- The moving end of a compression spring, pulled by a cord. It must also set the spring's fitted length, since cords differ and bed in: 13 mm to slacken and 7 mm to take up.
- Datum: the face on which the spring presses; the spring side is negative.
- Spring: 35 mm outside, 25 mm inside, 79 mm long at its shortest. A fixed sleeve fills the first 32 mm of its far end.
- Rod through the middle: 19.9 mm. The seat slides on it in a bought polymer bush, 20 × 22 × 15 mm.
- The cord ends in an anchor that cannot turn, with an M22 × 1 male thread 8 mm long, normally from −29 to −21 mm.
- The trough around it is 35.8 mm wide.
- Load: 1,160 N along the rod, about 1.1 million strokes, greased.
- Adjusted in place with a hand tool.
- 1,200 a year.

The anchor can't turn, so the seat does: I make it a long nut. A skirt reaches 42 mm into the spring and is threaded from its tip to −12 mm. That gives the 8 mm anchor its 13 mm one way and more than the 7 mm asked the other. At the spring's shortest the skirt still ends 5 mm from the fixed sleeve.

The skirt is 24.4 mm outside, 0.3 mm clear of the coils all round, which leaves 1.2 mm of wall over the thread. 1,160 N on that ring of 87 mm² is 13 MPa.

The bush is pressed in from the other end against a 1 mm rib bored to 21 mm. The seat's own metal therefore stays about 0.5 mm off the rod.

The flange is 35 mm across, as wide as the spring, and 4 mm thick. Six notches in its rim, 4.2 mm wide and 2 mm deep, take a hook spanner. The part is turned and tapped from 7075, then hard-anodised against wear.

CAD program (CadQuery, mm):

```python
"""Spring seat. A nut that slides on the rod in a polymer bush; its own metal stays 0.5 off the rod. A hook spanner turns it on the cord anchor until the spring has its fitted length, whatever the cord's."""

import cadquery as cq

LEAD_IN = 0.5
SPRING = {"wire": 5, "outer": 35, "active_coils": 11, "free_length": 133, "fitted_length": 121.5}  # 21.4 N/mm
GUIDE_D = 24.4
SEAT_T, SEAT_L, SEAT_RIB, SEAT_THREAD, SEAT_PITCH, SEAT_NOTCH = 4, 42, 1, 22, 1, (4.2, 2)
SEAT_BUSH = (20, 22, 15)


def turned(points):
    """A solid of revolution about z from its (radius, z) outline."""
    return cq.Workplane("XZ").polyline(points).close().revolve(360, (0, 0, 0), (0, 1, 0))


SEAT_R = SPRING["outer"] / 2
SEAT_BORE = SEAT_THREAD - SEAT_PITCH
SEAT_BUSH_Z = SEAT_T - SEAT_BUSH[2]
SEAT = [(GUIDE_D / 2 - 0.5, -SEAT_L), (GUIDE_D / 2, 1.5 - SEAT_L), (GUIDE_D / 2, 0), (SEAT_R, 0), (SEAT_R, SEAT_T - 0.5), (SEAT_R - 0.5, SEAT_T)]


def seat_notches():
    width, depth = SEAT_NOTCH
    return cq.Workplane("XY").polarArray(SEAT_R - depth + width, 0, 360, 6).slot2D(2 * width, width).extrude(SEAT_T)


notches = seat_notches()
mouth = [(SEAT_BUSH[1] / 2 + LEAD_IN, SEAT_T), (SEAT_BUSH[1] / 2, SEAT_T - LEAD_IN)]
rib = [(SEAT_BORE / 2, SEAT_BUSH_Z), (SEAT_BORE / 2, SEAT_BUSH_Z - SEAT_RIB)]
seat = turned([(SEAT_THREAD / 2, -SEAT_L), *SEAT, *mouth, (SEAT_BUSH[1] / 2, SEAT_BUSH_Z), *rib, (SEAT_THREAD / 2, SEAT_BUSH_Z - SEAT_RIB)])

result = seat.cut(notches)
```
